- Carries a caged lamp from a wall plate and takes its wires. Datum: the centre of the wall-end mouth, which faces the wall squarely.
- The lamp-end mouth faces straight up, 104 mm further out and 88.5 mm lower.
- Each mouth takes a collar's spigot, 9 mm across and 4.5 mm long, and butts on a flat face 12 mm across.
- The lamp's cage is 55 mm in radius about the lamp's axis, starting 33 mm above the lamp-end mouth. Leave at least 10 mm of air beside it, as the cage is twisted and lifted off.
- It may reach 180 mm below the datum.
- A trim band, 9 mm long with an 11.5 mm bore, slides on to the lowest point.
- A wire sleeve 6 mm across passes through.
- Loads: 30 N in any level direction, 232 mm above the lamp-end mouth; 40 N down on the lamp's axis.
- Damp air, aged-brass look; 20,000 a year.

The lamp end faces up and lies below the wall end, so the tube must turn down, pass under and rise again. A 24 mm elbow starts 5 mm from the wall end, just past the spigot. The drop leg then stands 29 mm out, and its face clears the cage by 14.5 mm. A U of 37.5 mm radius leads into the lamp's axis.

The knock is worst at the bottom of the U: 30 N × 287 mm = 8.6 N m. Tube of 11 × 1.2 mm has a modulus of 82 mm³, which gives 105 MPa, under half of S235's yield. It slides through the band with 0.25 mm a side on the straight, and its 8.6 mm bore passes the sleeve.

Both radii are over two diameters, for rotary draw bending. Bending starts at the lamp's end, where 18 mm is straight. The wall end's 5 mm is too short to grip, so the tube is cut off after the last bend. Both mouths are then drilled to 9.1 mm, 5 mm deep, which leaves a brazing gap of 0.05 mm a side.

CAD program (FreeCAD, mm):

```python
"""Arm. The wall is y = 0, the arm reaches toward -y, and z is up. The datum, the centre of the wall-end mouth, is at (0, -35, 151)."""

import math

import FreeCAD as App
import Part
from FreeCAD import Vector

PLATE_DEPTH = 32
PLATE_Z = 151
BELL_Z = 65.5
ARM_D, DROP, REACH, ELBOW_R = 11, 64, 139, 24
ARM_WALL = 1.2
COLLAR_H = 3
MOUTH_D = 9.1
MOUTH_DEPTH = 5
BAND_D = 14
ARM_BORE = ARM_D - 2 * ARM_WALL
U_R = (REACH - DROP) / 2
U_Z = BAND_D / 2 + U_R
OUT = PLATE_DEPTH + COLLAR_H
TOP = BELL_Z - COLLAR_H

# The arm's centre line, from the wall-end mouth to the lamp-end mouth.
start = Vector(0, -OUT, PLATE_Z)
elbow_start = Vector(0, -DROP + ELBOW_R, PLATE_Z)
elbow_end = Vector(0, -DROP, PLATE_Z - ELBOW_R)
elbow_centre = Vector(0, -DROP + ELBOW_R, PLATE_Z - ELBOW_R)
elbow_mid = elbow_centre + Vector(0, -1, 1) * (ELBOW_R / math.sqrt(2))
u_start = Vector(0, -DROP, U_Z)
u_mid = Vector(0, -DROP - U_R, U_Z - U_R)
u_end = Vector(0, -REACH, U_Z)
end = Vector(0, -REACH, TOP)

arm_path = Part.Wire([
    Part.LineSegment(start, elbow_start).toShape(),
    Part.Arc(elbow_start, elbow_mid, elbow_end).toShape(),
    Part.LineSegment(elbow_end, u_start).toShape(),
    Part.Arc(u_start, u_mid, u_end).toShape(),
    Part.LineSegment(u_end, end).toShape(),
])


def sweep_circle(diameter):
    profile = Part.Wire(Part.makeCircle(diameter / 2, start, Vector(0, -1, 0)))
    return arm_path.makePipeShell([profile], True, False)


# The two ends of the tube
wall_mouth = Part.makeCylinder(MOUTH_D / 2, MOUTH_DEPTH, start, Vector(0, -1, 0))
lamp_mouth = Part.makeCylinder(MOUTH_D / 2, MOUTH_DEPTH, end, Vector(0, 0, -1))

arm = sweep_circle(ARM_D).cut(sweep_circle(ARM_BORE))
arm = arm.cut(wall_mouth).cut(lamp_mouth)

result = arm
Part.show(result)
```
